Front-phase conductor for a three-phase comb busbar: it links 19 breaker terminals, 54 mm apart, and carries 80 A fed at any of them. It may lose 4 W when fed at one end and loaded evenly.

Datum: x = 0 at the middle terminal, y = 0 at the bar's middle plane, z = 0 at the floor's underside.

- Terminals take flat pins 5 x 1.5 mm, centred on y = 7, tips at z = -28.5, straight for 11 mm.
- Its chamber runs from y = -8 to -4, under a stop at z = 23.5. Guide ribs, none lower than z = 11.7, leave 2 mm at y = -6.5. A partition beside it, y = -4 to -2.5, ends at z = 7.
- Each leg passes a collar at y = 0. The collar is 8.9 mm wide inside, with ledges at z = -5 that carry the conductor; between them 6.5 mm is open. The middle collar locates it; in the others it must slide 0.7 mm each way.

One die must also make the conductors at y = 0 and y = 6.5. We need 20,000 of this one yearly.

Stamping the whole comb from 1.5 mm copper strip, the pins' own thickness, avoids joints in the current path. ETP copper keeps the loss low. The spine is 12 mm high, so 18 mm²: 80² x 0.94 milliohm / 3 = 2.0 W, plus about 0.65 W in the feed leg, and some 3.2 W when hot.

Each 5 mm leg drops from the spine, leans 40° under the partition to y = 0, runs straight past the collar's ledges, then leans 40° again to y = 7. That leaves 11.8 mm of straight pin. Inside bend radii are 1.5 mm, one thickness.

Shoulders on the straight part stand on the ledges. They are 7.5 mm wide, which gives the 0.7 mm slide, and 8.6 mm on the middle leg, which locates the comb. The corners between legs and spine have 2 mm radii.

The spine's top is at z = 23.2. A middle conductor from the same blank needs one crank less, so its spine simply stands 2 mm higher.

The model, in build123d:

```python
"""Comb L1."""

from math import radians, tan
from build123d import *

PITCH = 18
PHASES = 3
LEGS = 19
PINS = PHASES * LEGS
GROUP = PHASES * PITCH
PLAY = 0.1  # tolerance for picking edges by their height
PIN_W, COPPER, PIN_L = 5, 1.5, 13.5
PIN_Y = 7
CORNER_R = 0.4
BEND_R = 1.5
CRANK = 40
CRANK_Z = -7.5  # where the pin turns rearward
LAYER = 6.5  # from spine to spine
SPINE_H = 12  # 18 mm2
SPINE_TOP = 25.2  # of the middle spine
SPINE_DROP = 2  # the outer spines stand lower by what their cranks take, so one blank serves all three
SPINE_END = 5  # beyond the middle of the last leg
ROOT_R = 2
EAR_W, EAR_H = 7.5, 2.5  # shoulders that stand on the collar's ledges
FIXED_EAR_W = 8.6
STEP_Z = -6
MOUTH_Z = -15
COLLAR_WALL = 1.0
SPINE_L = (LEGS - 1) * GROUP + 2 * SPINE_END
LEDGE_Z = STEP_Z + COLLAR_WALL
TIP_Z = MOUTH_Z - PIN_L
KNEE_Z = CRANK_Z - PIN_Y / tan(radians(CRANK))
PIN_X = [PITCH * (i - (PINS - 1) / 2) for i in range(PINS)]
UPWARD = (Align.CENTER, Align.MIN)


def leg_path(spine_y):
    """Corners (y, z) of a comb's middle line, from the spine's upper edge to the pin's tip."""
    outer = [(spine_y, SPINE_TOP - SPINE_DROP), (spine_y, LAYER / tan(radians(CRANK))), (0, 0)]
    upper = outer if spine_y else [(0, SPINE_TOP)]
    return [*upper, (0, CRANK_Z), (PIN_Y, KNEE_Z), (PIN_Y, TIP_Z)]


def leg(spine_y, ear_w):
    """A cranked leg with its two shoulders."""
    with BuildPart() as strip:
        with BuildSketch(Plane.YZ):
            with BuildLine():
                FilletPolyline(leg_path(spine_y), radius=BEND_R + COPPER / 2)
            trace(line_width=COPPER)
        extrude(amount=PIN_W / 2, both=True)
        tip = strip.edges().filter_by(Axis.Y).group_by(Axis.Z)[0]
        fillet(tip, CORNER_R)
        with BuildSketch(Plane.XZ):
            with Locations((0, LEDGE_Z)):
                Rectangle(ear_w, EAR_H, align=UPWARD)
        extrude(amount=COPPER / 2, both=True)
        ears = strip.edges().filter_by(Axis.Y).filter_by_position(Axis.Z, LEDGE_Z - PLAY, LEDGE_Z + EAR_H + PLAY)
        fillet(ears, CORNER_R)
    return strip.part


spine_y = -LAYER

root = leg_path(spine_y)[0][1] - SPINE_H
sliding, fixed = leg(spine_y, EAR_W), leg(spine_y, FIXED_EAR_W)
with BuildPart() as phase:
    with BuildSketch(Plane.XZ.offset(-spine_y)):
        with Locations((0, root)):
            Rectangle(SPINE_L, SPINE_H, align=UPWARD)
    extrude(amount=COPPER / 2, both=True)
    with Locations([(x, 0) for x in PIN_X[1::PHASES] if x]):
        add(sliding)
    add(fixed)
    corners = phase.edges().filter_by(Axis.Y).filter_by_position(Axis.Z, root - PLAY, root + PLAY)
    fillet(corners.sort_by(Axis.X)[1:-1], ROOT_R)

result = phase.part
```
